On a helicopter's power board, eight screw terminals carry up to 135 A at 44 V, close together. A slipped spanner or a turned lug could short the batteries. This part prevents that. Datum: the board's upper face, on its long centreline, 58 mm from the +x edge.

- Terminals: 12 x 12 x 6 mm, with M5 button-head screws whose heads end 9.8 mm up.
- Each has a lug with an upright barrel, 5.6 mm across, 9.5 mm to one side. The barrel starts 10 mm up and ends at 18.
- Positions (x, y) and barrel side: (35, -8) -x; (35, 8) -x; (35, -23) -y; (35, 23) +y; (6, -16) +x; (6, 22) +x; (50, -8) -y; (50, 8) +y.
- Measuring shunts lie beside the terminals. Keep 3 mm free above the board there, and cover them.
- The board's 3.2 mm holes at (50, ±30) take M3 screws that can hold this part too.
- 100 a year.

Each terminal gets its own cell, so no tool on a screw and no loose lug can touch two. The cells are 13.4 mm square inside, which leaves 0.7 mm round a terminal. The closest terminals are 15 mm apart, so 1.6 mm of wall remains between them. The walls are 14 mm high, 4 mm above the screw heads. The lugs' barrels stand 4 mm higher still, so they need insulating sleeves.

A lug's barrel stands beside its terminal, so each cell has a bay on that side, reaching 13.5 mm from the screw. The barrel's far side is 12.3 mm from the screw. The bay's walls also limit how far the lug can turn when its screw is tightened. Its floor starts 3 mm above the board and is 1.4 mm thick, so the shunts lie covered underneath.

Two feet, 2 mm thick, share the board's screws. Each ends at the outer wall of the cell at (35, ±23), and joins it over 5 mm. If it ran on under that cell's bay, over a strip 3 mm wide, it would fill 2 of the 3 mm that must stay free for the shunts.

With bays facing four ways and floors at two levels, a mould would be costly for 100 a year. I print it in PA12 powder, which insulates and needs no supports.

The model, in CadQuery:

```python
"""Terminal guard. A wall round each terminal, higher than its screw, so that neither a lug nor a tool can bridge two. Each cell has a bay for its lug's barrel, with a floor over the shunts."""

import cadquery as cq

CLEAR = {3: 3.4, 4: 4.5, 5: 5.5, 6: 6.6}
BAR_HOLE_Y = 30
POWER_BARS = (163, 275)
POWER_X = 225


def grid(xs, ys, *z):
    return [(x, y, *z) for x in xs for y in ys]


POWER_HOLES = grid([x - POWER_X for x in POWER_BARS], (-BAR_HOLE_Y, BAR_HOLE_Y))
TERMINALS = {"right plus": (35, -8), "right minus": (35, -23), "left plus": (35, 8), "left minus": (35, 23),   # M5, for ring lugs
             "motor plus 1": (6, -16), "motor plus 2": (6, 22), "motor minus 1": (50, -8), "motor minus 2": (50, 8)}
LUG_TURNS = dict(zip(TERMINALS, (180, -90, 180, 90, 0, 0, -90, 90)))   # the side on which each lug's barrel stands, in degrees from +x
GUARD_CELL, GUARD_WALL, GUARD_H, GUARD_FOOT, GUARD_BAY, BAY_Z = 13.4, 1.4, 14, 2, 13.5, 3
TERMINAL_PLACES = [cq.Location((*TERMINALS[name], 0), (0, 0, 1), turn) for name, turn in LUG_TURNS.items()]

half = GUARD_CELL / 2


def blocks(reach, wall, z):
    """A block at each terminal, from z to the guard's top, that reaches out towards the lug's barrel."""
    block = (
        cq.Workplane("XY", origin=((reach - half) / 2, 0, z))
        .box(reach + half + 2 * wall, GUARD_CELL + 2 * wall, GUARD_H - z, centered=(True, True, False))
        .val()
    )
    result = cq.Workplane(obj=block.moved(TERMINAL_PLACES[0]))
    for place in TERMINAL_PLACES[1:]:
        result = result.union(cq.Workplane(obj=block.moved(place)))
    return result


feet = (
    cq.Workplane("XY")
    .pushPoints([(x - 4, y) for x, y in POWER_HOLES[2:]])
    .box(16, 8, GUARD_FOOT, centered=(True, True, False))
    .edges("|Z")
    .fillet(3)
)
holes = cq.Workplane("XY").pushPoints(POWER_HOLES[2:]).circle(CLEAR[3] / 2).extrude(GUARD_FOOT)

# The first cut ends the feet at the cells' outer walls, so that the shunts' room under the bays stays free
guard = (
    feet.cut(blocks(GUARD_BAY, GUARD_WALL, 0))
    .union(blocks(half, GUARD_WALL, 0))
    .union(blocks(GUARD_BAY, GUARD_WALL, BAY_Z))
    .cut(blocks(half, 0, 0))
    .cut(blocks(GUARD_BAY, 0, BAY_Z + GUARD_WALL))
    .cut(holes)
)

result = guard
```
